A 12 V relay coil of 1,420 turns of 0.106 mm wire, 90 ohm, needs a former that insulates it from the core for 500 V and can stand about 170 °C in the hottest use. Taking the core's axis and the pole head's upper face as datum, the former sits round a 5 mm core, between that 8 mm head and a yoke 9.2 mm above. The yoke's upright has its inner face at y = 8.1 and a 0.8 mm inside radius at the top. Two 1 mm pins, which take the wire's ends, hang down at x = ±8.4, y = -2, and an armature 11 mm wide moves between them. The cover leaves 22 mm across x. The former mustn't turn once fitted. Production is 1,000,000 a year.

Wire needs a round barrel, while the pins need a wide flange, so the two flanges differ. The upper one is round, with a radius of 7.3 mm to clear the yoke's bend. The lower one is 20.4 mm wide to reach the pins. Its straight back edge lies 0.2 mm from the yoke and stops the bobbin turning.

The barrel is 6.9 mm across, with at least 0.8 mm of plastic round the core. The space outside it holds the 1,420 turns in a winding 13.8 mm across. Slots 1 mm wide lead both wire ends out through the lower flange.

Bosses under that flange hold the pins in blind holes 0.99 mm across and 1.8 mm deep, a light press fit that doesn't break into the winding.

PA6-GF30 moulds well at 0.8 mm. Two slides form the space between the flanges, which taper slightly to release them. Long spells at 170 °C will age this nylon.

The part in FreeCAD (millimetres):

```python
"""Bobbin."""

from math import radians, tan

import FreeCAD as App
import Part
from FreeCAD import Vector

FINE_DRAFT = 0.5
BLADE_T = 0.8
Y_87, COIL_X = -10, 8.4
Y_COIL = Y_87 + 8.4
CONTACT_H = 0.7
GAP, OVERTRAVEL, NC_ARM_Z = 0.4, 0.3, 4.4  # the relay's contact gap, overtravel and lower contact arm's height, which help to set the pole's height
EYE_T = 0.4
YOKE_T = 1.5
YOKE_Y = 10
YOKE_TOP = 21.3
YOKE_BEND_R = 0.8
CORE_Y = 0.4
CORE_D = 5
CORE_HEAD_H = 1.2
CORE_R = 0.2
CORE_PLAY = 0.1
ARMATURE_T = 1.5
LEAF_T = 0.2
BOBBIN_T, BOBBIN_TAPER, BOBBIN_W, BOBBIN_R, BOBBIN_PLAY, WINDING_D = 0.8, 0.12, 20.4, 2, 0.2, 13.8
PIN_D = 1
PIN_SEAT = 1.8
PIN_GRIP = 0.01
BOSS_W = 3
BOSS_H = 2
LEAD_SLOT_W = 1
LEAD_OUT_D = 0.3
NC_FACE = NC_ARM_Z + BLADE_T + CONTACT_H
POLE_Z = NC_FACE + CONTACT_H + EYE_T + LEAF_T + ARMATURE_T + GAP + OVERTRAVEL
BOBBIN_Z = POLE_Z + CORE_HEAD_H
BOBBIN_H = YOKE_TOP - YOKE_T - BOBBIN_Z
BORE_MOUTH_D = CORE_D + CORE_PLAY + 2 * BOBBIN_H * tan(radians(FINE_DRAFT))
BARREL_D = BORE_MOUTH_D + 2 * BOBBIN_T


def patch(x0, x1, y0, y1, height):
    """Extrudes a rectangle between its edges."""
    return Part.makeBox(x1 - x0, y1 - y0, height, Vector(x0, y0, 0))


rim = YOKE_Y - YOKE_T - YOKE_BEND_R - CORE_Y
ridge = BOBBIN_T + BOBBIN_TAPER

# the straight back edge of the lower flange faces the yoke and keeps the bobbin from turning
lower_flange = patch(-BOBBIN_W / 2, BOBBIN_W / 2, -rim, YOKE_Y - YOKE_T - CORE_Y - BOBBIN_PLAY, ridge)
lower_flange = lower_flange.makeFillet(
    BOBBIN_R, [e for e in lower_flange.Edges if e.BoundBox.ZLength > ridge / 2]
)
upper_flange = Part.makeCylinder(rim, ridge, Vector(0, 0, BOBBIN_H - ridge))
profile = [
    (0, ridge),
    (BOBBIN_W / 2, BOBBIN_T),
    (BOBBIN_W / 2, BOBBIN_H - BOBBIN_T),
    (0, BOBBIN_H - ridge),
    (-BOBBIN_W / 2, BOBBIN_H - BOBBIN_T),
    (-BOBBIN_W / 2, BOBBIN_T),
]
points = [Vector(x, -BOBBIN_W, z) for x, z in profile]
window = Part.Face(Part.makePolygon(points + points[:1])).extrude(Vector(0, 2 * BOBBIN_W, 0))
barrel = Part.makeCylinder(BARREL_D / 2, BOBBIN_H)
bore = Part.makeCone(BORE_MOUTH_D / 2, (CORE_D + CORE_PLAY) / 2, BOBBIN_H)
bobbin = (
    lower_flange.cut(window)
    .fuse(barrel)
    .fuse(upper_flange.cut(window))
    .removeSplitter()
    .cut(bore)
    .removeSplitter()
)
mouth = [
    e for e in bobbin.Edges
    if isinstance(e.Curve, Part.Circle)
    and e.Curve.Center.Length < 1e-4
    and abs(e.Curve.Radius - BORE_MOUTH_D / 2) < 1e-4
]
bobbin = bobbin.makeChamfer(CORE_R, mouth)

# two bosses under the flange hold the coil pins in blind holes, clear of the winding's window
pins = [(x, Y_COIL - CORE_Y) for x in (-COIL_X, COIL_X)]
bosses = [
    Part.makeBox(BOSS_W, BOSS_W, BOSS_H, Vector(x - BOSS_W / 2, y - BOSS_W / 2, -BOSS_H))
    for x, y in pins
]
seats = [
    Part.makeCylinder((PIN_D - PIN_GRIP) / 2, PIN_SEAT, Vector(x, y, -BOSS_H))
    for x, y in pins
]
for boss, seat in zip(bosses, seats):
    bobbin = bobbin.fuse(boss).cut(seat)

# slots lead the wire's start from the barrel, and its end from the last layer
bobbin = bobbin.cut(
    patch(BARREL_D / 2 + LEAD_OUT_D / 2, BOBBIN_W, -LEAD_SLOT_W / 2, LEAD_SLOT_W / 2, ridge)
).cut(
    patch(-BOBBIN_W, LEAD_SLOT_W - WINDING_D / 2, -LEAD_SLOT_W / 2, LEAD_SLOT_W / 2, ridge)
)

result = bobbin.removeSplitter()
Part.show(result)
```
